A ball launcher's head pans and tilts by geared motors. If a home sensor fails, a fixed stop must end the travel. The same part serves both axes.

Requirements, with Z = 0 on the face that carries the part:
- The carrying plate is 5 mm thick at one place and 6.5 mm at the other, with a 5.5 mm hole.
- The plate to be stopped lies from Z 28 to 33 and moves parallel to the carrier.
- For pan, it has a curved slot 9 mm wide at 42 mm from the axis. For tilt, it has an open gap, and the part stands 36 mm from the axis.
- A stalled drive gives 9.8 N m about either axis.
- Below Z 28, stay within 22 mm diameter.
- Two go into each machine, so 8,000 are needed a year.

Tilt is the harder case: 9.8 N m at 36 mm is 272 N, and it acts 30.5 mm above the carrier.

The post is turned from free-cutting steel bar and blackened. An 8 mm pin enters the 9 mm slot and runs from Z 26 to 34, so it covers the whole thickness of the stopped plate. The force acts 4.5 mm above the shoulder, which gives 272 x 4.5/50 = 24 MPa in the pin.

Below that, the body is 18 mm across. Its wide foot keeps the prying force on the single screw to about 272 x 30.5/8.7 = 950 N, which an M5 carries easily. The shoulder stays 2 mm clear of the moving plate.

The M5 thread is 9 mm deep, so one 12 mm screw suits both carriers: it engages 7 mm through the thin one and 5.5 mm through the thick one.

The model, in FreeCAD:

```python
"""Stop post."""

import FreeCAD as App
import Part
from FreeCAD import Vector

DRIVE_GAP = 28
YOKE_T = 5
STOP_BODY = 18
STOP_PIN = 8
STOP_THREAD = 9


def turned(profile):
    """A body of revolution about z from (radius, z) points."""
    points = [Vector(r, 0, z) for r, z in profile]
    face = Part.Face(Part.makePolygon(points + points[:1]))
    return face.revolve(Vector(0, 0, 0), Vector(0, 0, 1), 360)


def stop_profile():
    """From the pin's tip down to the face that is screwed to the carrying plate, z = 0."""
    body, pin, shoulder, top = STOP_BODY / 2, STOP_PIN / 2, DRIVE_GAP - 2, DRIVE_GAP + YOKE_T + 1
    return [(pin - 0.5, top), (pin, top - 0.5), (pin, shoulder), (body - 0.5, shoulder), (body, shoulder - 0.5), (body, 0.3), (body - 0.3, 0)]


profile = stop_profile()

result = turned([(0, profile[0][1]), *profile, (2.5, 0), (2.5, STOP_THREAD), (2.1, STOP_THREAD), (2.1, STOP_THREAD + 2), (0, STOP_THREAD + 3.3)])
Part.show(result)
```
